In a rotating gantry, cables wind onto an aluminium drum that sticks out from a cross plate. This part joins the two.

1. The drum is a tube 340 mm outside with a 3 mm wall, 676 mm long. It ends square on this part.
2. The cross plate is only 170 mm high. It has M6 threads at ±205 mm across and ±60 mm up from the drum's axis, and a 110 mm cable hole in the middle.
3. Lines run inside the drum and close up toward that hole; they must meet no edge.
4. The drum's weight and the cables' pull make 90 N m, in every direction as the gantry turns.
5. Room: 569 mm across.

It is indoors and dry, and 60 are needed a year.

The drum is twice as high as the plate it stands on, so its foot needs ears where the plate has metal. A ring 370 mm across is merged with a bar of 450 by 160 mm, which carries the four 6.6 mm screw holes.

In the worst direction the screws are 120 mm apart: 90 N m / 0.12 m / 2 = 375 N each, which is little for M6.

The ring reaches 15 mm beyond the drum's outside, enough for a weld all round. Inside, the hole is 310 mm across, so the cables have the drum's width almost to the cross plate.

Aluminium 5052-H32 welds well to the aluminium drum. At 6.35 mm it is twice the drum's wall and stays flat enough under the weld. Laser cutting finishes it in one step, with no bends or threads.

CAD program (CadQuery, mm):

```python
"""Wrap foot."""

import cadquery as cq


def grid(xs, ys):
    return [(x, y) for x in xs for y in ys]


def corners(x, y):
    return grid((-x, x), (-y, y))


P6 = 6.35
CLEAR = {3: 3.4, 4: 4.5, 5: 5.5, 6: 6.6, 8: 9, 10: 11, 12: 13.5, 16: 17.5, 20: 22, 24: 26}  # ISO 273
WRAP_DRUM_D = 340
WRAP_FOOT_BOLTS, WRAP_FOOT_L, WRAP_FOOT_W, WRAP_FOOT_LAND = corners(205, 60), 450, 160, 15

bar = (
    cq.Workplane("XY")
    .rect(WRAP_FOOT_L, WRAP_FOOT_W)
    .extrude(P6)
    .edges("|Z")
    .fillet(20)
)

result = (
    cq.Workplane("XY")
    .circle(WRAP_DRUM_D / 2 + WRAP_FOOT_LAND)
    .extrude(P6)
    .union(bar)
    .faces(">Z")
    .workplane(origin=(0, 0, 0))
    .hole(WRAP_DRUM_D - 2 * WRAP_FOOT_LAND)
    .pushPoints(WRAP_FOOT_BOLTS)
    .hole(CLEAR[6])
)
```
